Between a gauge's plunger and its return spring sits a small end piece, which passes the spring's force on.

Datum: the end face of the transformer core on the plunger.

- The plunger's end, 2 mm across, projects 2.4 mm past the datum.
- Spring: 3.6 mm outside, 3.0 mm inside, 15.5 mm free, 0.22 N/mm. Its fixed seat is 14 mm from the datum with the plunger out, and has a peg 5 mm long.
- The plunger moves 1.3 mm toward that seat. At 1.0 mm the force must be 1 to 2 N.
- Part of this piece lies inside the transformer's coil and must not act as a longer core.
- It passes through a 4 mm bore at assembly.
- 3,000 are needed each year.

The body's length sets the spring's preload. At 4 mm it leaves 10 mm for the spring, so the force after 1.0 mm of travel is 0.22 × (15.5 − 10 + 1.0) = 1.4 N, near the middle of the band.

A peg 2.8 mm across centres the 3.0 mm spring. It is 2 mm long, so at full travel it still stands 14 − 4 − 1.3 − 2 − 5 = 1.7 mm from the opposite peg. The wire sits on the ledge between the peg and the 3.7 mm body, which passes the 4 mm bore.

A 2.05 mm hole, 3 mm deep, fits over the plunger's end and leaves 0.6 mm beyond it for surplus adhesive. Brass is non-magnetic, so the piece doesn't lengthen the core, and it turns quickly from bar.

The part in OpenSCAD (millimetres):

```openscad
// Follower. The datum, the core's end face, is at z = FOLLOWER_Y (59.1), not at z = 0;
// +z points to the spring's fixed seat.

$fn = 96;

EPS = 0.01;

EDGE = 0.3;
PROUD = 1;
COIL_Y = 50;
CHEEK = 0.8;
CHAMBER = 3;
WINDING_Y = [for (k = [0:2]) COIL_Y + CHEEK + k * (CHEEK + CHAMBER)];
CORE_D = 3.7;
CORE_L = 8;
CORE_Y = WINDING_Y[1] + (CHAMBER - CORE_L) / 2 - PROUD;  // the core is centred on the middle winding once the plunger has moved in by PROUD
FOLLOWER_Y = CORE_Y + CORE_L;
FOLLOWER_L = 4;
FOLLOWER_BORE = 2.05;
FOLLOWER_DEPTH = 3;
PEG_D = 2.8;
PEG_L = 2;
SPRING_Y = FOLLOWER_Y + FOLLOWER_L;

// A round length on the axis of the piece.
module disc(d, z0, z1) {
    translate([0, 0, z0])
        cylinder(d = d, h = z1 - z0);
}

module follower() {
    difference() {
        union() {
            disc(CORE_D, FOLLOWER_Y, SPRING_Y);
            // peg with a chamfered tip
            hull() {
                disc(PEG_D, SPRING_Y - EPS, SPRING_Y + PEG_L - EDGE);
                disc(PEG_D - 2 * EDGE, SPRING_Y - EPS, SPRING_Y + PEG_L);
            }
        }
        disc(FOLLOWER_BORE, FOLLOWER_Y - EPS, FOLLOWER_Y + FOLLOWER_DEPTH);
    }
}

follower();
```
